- Carries the inboard end of a robot's wheel shaft. Another bearing locates the shaft endwise, so this end must let it float.
- Datum: the wall face that this part lies on, at the shaft's axis; z points away from the wall.
- Wall: 3 mm thick, hole 46.25 mm, three M5 threads on a 62 mm circle.
- Bearing: 17 x 35 x 10, from z = -3 to 7.
- Shaft: ground to slide in the bearing's bore, its end level with z = 7. It is pushed in from the wall's far side after this part is mounted.
- Load: 1 kN radial, mostly belt pull; no thrust; 120 rpm.
- Dry, inside a closed chassis.
- Quantity: 20 a year.

Only one ring of the bearing may be tight here. The shaft slides in the inner ring, so the outer ring has to be held: the bore is 34.98 mm for a 35 mm ring. It is pressed in on the bench, before the housing meets the wall, and no press force crosses the balls.

I turn the part from 6061 bar. The place is dry, so it needs no coating.

Part of the bearing sits inside the wall's thickness. The 46 mm spigot fills the hole for its full 3 mm and leaves 5.5 mm of metal round the ring. A 3 mm shoulder with a 31 mm opening stops the outer ring and leaves the shaft's end free to move. The flange is 74 mm across and 5 thick, with three 5.5 mm holes, and the whole part stands 10 mm off the wall.

The part in CadQuery (millimetres):

```python
"""Inner housing."""

import cadquery as cq

PLATE = 3
HOUSING_D = 74
HOUSING_PCD = 62
SPIGOT_D = 46
INNER_FLANGE = 5
INNER_H = 10
INNER_BEARING = (17, 35, 10)
SEAT_PRESS = 0.02
LEAD_IN = 0.5
END_BREAK = 1
CLEAR = {3: 3.4, 4: 4.5, 5: 5.5, 6: 6.6, 8: 9}  # ISO 273

seat = (INNER_BEARING[1] - SEAT_PRESS) / 2
shoulder = INNER_BEARING[2] - PLATE
flange = INNER_FLANGE

r, rim, low, top = SPIGOT_D / 2, HOUSING_D / 2, -PLATE, INNER_H
body = (
    cq.Workplane("XZ")
    .polyline([
        (r - LEAD_IN, low),
        (r, low + LEAD_IN),
        (r, 0),
        (rim - LEAD_IN, 0),
        (rim, LEAD_IN),
        (rim, flange - LEAD_IN),
        (rim - LEAD_IN, flange),
        (r, flange),
        (r, top - END_BREAK),
        (r - END_BREAK, top),
        (15.5, top),
        (15.5, shoulder),
        (seat, shoulder),
        (seat, low + LEAD_IN),
        (seat + LEAD_IN, low),
    ])
    .close()
    .revolve(360, (0, 0), (0, 1))
)

flange_holes = (
    cq.Workplane("XY")
    .polarArray(HOUSING_PCD / 2, -90, 360, 3)
    .circle(CLEAR[5] / 2)
    .extrude(flange)
)

result = body.cut(flange_holes)
```
